A servo gearbox needs a compound gear that turns over an obstacle. Zero is the underside of its large wheel. A fixed tower 7.3 mm across stands on its axis up to 1.9, then a 4 mm post up to 4.1, from which a 1.5 mm steel pin rises; the cover stops the gear at 10.5. Its wheel is driven 4.4:1, at 9.45 mm centres, by a 10-tooth pinion of module 0.35, 25 degrees, shift +0.3, that reaches from −0.4 to 1.85. It drives a 28-tooth wheel of module 0.5, 25 degrees, shift −0.44, also at 9.45 mm, from 6.9 to 10.2, which must turn 2.8 times slower. Between 1.9 and 6.9 a neighbour's teeth pass 5.65 mm from the axis. Under the gear passes the driving pinion's own wheel, 15.65 mm across, with its top at −0.4; on that side tower and post are cut away to 1.4 mm from the axis, to let it by. The torque is 0.10 N m at stall, and 100,000 gears are made a year.

The tower stands where a bore would normally be, so the gear becomes a bell: a hollow hub covers tower and post, and the bore starts above them.

The hub has a radius of 5.2 mm at the wheel, which leaves 0.45 mm to the passing teeth. With a wall of about 1.15 mm, it clears the tower by roughly 0.4 mm. It ends at 6.5 mm, 0.4 mm under the wheel that this gear drives.

The 1.56 mm bore runs from 4.15 to 10.2 mm. That length of 6 mm resists the tilt from two meshes at different heights.

The wheel has 44 teeth and a 1.5 mm face; the upper pinion has 10 teeth of module 0.5, chamfered at its free end. Injection moulded acetal makes teeth, bell and bore in one shot and runs on the steel pin without a bush. The gate sits in a 0.2 mm dimple under the wheel, so that its stub stays clear of what lies below.

The part in CadQuery (millimetres):

```python
"""Second gear."""

import math
import cadquery as cq


class Gear:
    def __init__(self, module, teeth, pressure_angle, shift, tip_d, root_d):
        self.module, self.teeth, self.pressure_angle = module, teeth, pressure_angle
        self.shift, self.tip_d, self.root_d = shift, tip_d, root_d


LEAD_IN = 0.3
ROOM_R, BLEND_R = 0.6, 0.35  # blends: at the hub's top edge and the bell's ceiling, and at the hub's root
WHEEL_2 = Gear(0.35, 44, 25, -0.56, 15.9, 14.25)
PINION_2 = Gear(0.5, 10, 25, 0.15, 6.15, 3.9)
ROOT_BLEND = 0.3  # height of the blend at a tooth's root, in modules
FACE_1, FACE_2, FACE_3, FACE_4, WHEEL_GAP = 1.1, 1.5, 3.3, 4.6, 0.4  # widths of the wheels and the gap between them
GEAR_1_Z = 22.5
GEAR_2_Z = GEAR_1_Z + FACE_1 + WHEEL_GAP
GEAR_4_Z = GEAR_2_Z + FACE_2 + WHEEL_GAP
GEARS_TOP_Z = GEAR_4_Z + FACE_4 + WHEEL_GAP + FACE_3
THRUST_GAP = 0.05
THRUST_R = 1.7
HUB_R, HUB_WALL, HUB_TAPER, HUB_TOP_Z = 5.2, 1.05, 0.45, GEAR_4_Z + FACE_4  # hollow hub of gear 2
GATE_2_R = 5.5
GATE_SEAT_D = 1.6
DIMPLE_DEPTH = 0.2
GEAR_BORE = 1.56
END_SEAT_Z = 28.1


def spun(base, outline):
    """A solid of revolution about the upright axis, from corners (radius, height); base is the piece's own zero."""
    return (
        cq.Workplane("XZ")
        .polyline([(r, z - base) for r, z in outline])
        .close()
        .revolve(360, (0, 0, 0), (0, 1, 0))
    )


def teeth_outline(gear, turn=0.0):
    """An involute spur gear with rounded roots; a tooth lies on +x, turned by so many pitches."""
    angle = math.radians(gear.pressure_angle)
    base, tip, root = gear.module * gear.teeth / 2 * math.cos(angle), gear.tip_d / 2, gear.root_d / 2
    foot = root + ROOT_BLEND * gear.module
    start = max(foot, base)
    radii = [start + (tip - start) * (k / 4) ** 1.5 for k in range(5)]
    pitch, edges = 2 * math.pi / gear.teeth, []

    def point(r, middle, side):
        roll = math.acos(min(base / r, 1))
        half = (math.pi / 2 + 2 * gear.shift * math.tan(angle)) / gear.teeth + math.tan(angle) - angle - math.tan(roll) + roll
        return cq.Vector(r * math.cos(middle + side * half), r * math.sin(middle + side * half))

    for k in range(gear.teeth):
        middle = (k + turn) * pitch
        for side in (-1, 1):
            edges.append(cq.Edge.makeSpline([point(r, middle, side) for r in radii]))
            if foot < base:
                edges.append(cq.Edge.makeLine(point(foot, middle, side), point(base, middle, side)))
        edges.append(cq.Edge.makeThreePointArc(*(point(tip, middle, side) for side in (-1, 0, 1))))
        blend_ends = []
        for tooth, side in ((middle, 1), (middle + pitch, -1)):  # a blend from each flank down to the root circle
            flank_end = point(foot, tooth, side)
            heading = (flank_end - point(foot + 0.001, tooth, side)).normalized()
            across = cq.Vector(heading.y, -heading.x) * side
            blend = (foot**2 - root**2) / (2 * (root - flank_end.dot(across)))
            blend_ends.append((flank_end + across * blend).normalized() * root)
            edges.append(cq.Edge.makeTangentArc(flank_end, heading, blend_ends[-1]))
        edges.append(cq.Edge.makeThreePointArc(blend_ends[0], (blend_ends[0] + blend_ends[1]).normalized() * root, blend_ends[1]))
    return cq.Workplane("XY").add(cq.Wire.combine(edges)[0]).toPending()


def tip_chamfer(pinion, z, way):
    """What comes off a pinion's tips at its free end z, so that they slide into mesh; the teeth run from there along way."""
    r = pinion.tip_d / 2
    return spun(0, [(r - LEAD_IN, z), (r + LEAD_IN, z), (r + LEAD_IN, z + 2 * way * LEAD_IN)])


def gear_bore(z0, z1):
    """The running bore of a compound gear, with a lead-in at both ends."""
    r, c = GEAR_BORE / 2, LEAD_IN / 2
    return spun(0, [(0, z0), (r + c, z0), (r, z0 + LEAD_IN), (r, z1 - LEAD_IN), (r + c, z1), (0, z1)])


base = GEAR_2_Z
web, inside, ceiling, thrust = base + FACE_2, HUB_R - HUB_WALL, HUB_TOP_Z - HUB_WALL, END_SEAT_Z + THRUST_GAP

hub = (
    spun(base, [
        (0, base), (HUB_R + ROOM_R, base), (HUB_R + ROOM_R, web), (HUB_R, web), (HUB_R - HUB_TAPER, HUB_TOP_Z), (0, HUB_TOP_Z)])
    .edges(cq.selectors.RadiusNthSelector(1)).fillet(BLEND_R)
    .edges(">Z").fillet(ROOM_R)
)
hollow = (
    spun(base, [
        (0, base), (inside, base), (inside - HUB_TAPER, ceiling), (THRUST_R + 0.2, ceiling), (THRUST_R, thrust), (0, thrust)])
    .edges(cq.selectors.RadiusNthSelector(2)).fillet(ROOM_R)
)
# dimple for the gate
dimple = cq.Solid.makeCone(GATE_SEAT_D / 2 + 0.1, GATE_SEAT_D / 2, DIMPLE_DEPTH, pnt=cq.Vector(GATE_2_R, 0, 0))

result = (
    teeth_outline(WHEEL_2).extrude(FACE_2)
    .union(teeth_outline(PINION_2, 0.5).extrude(GEARS_TOP_Z - base))
    .cut(tip_chamfer(PINION_2, GEARS_TOP_Z - base, -1))
    .union(hub)
    .cut(hollow)
    .cut(cq.Workplane(obj=dimple))
    .cut(gear_bore(thrust - base, GEARS_TOP_Z - base))
)
```
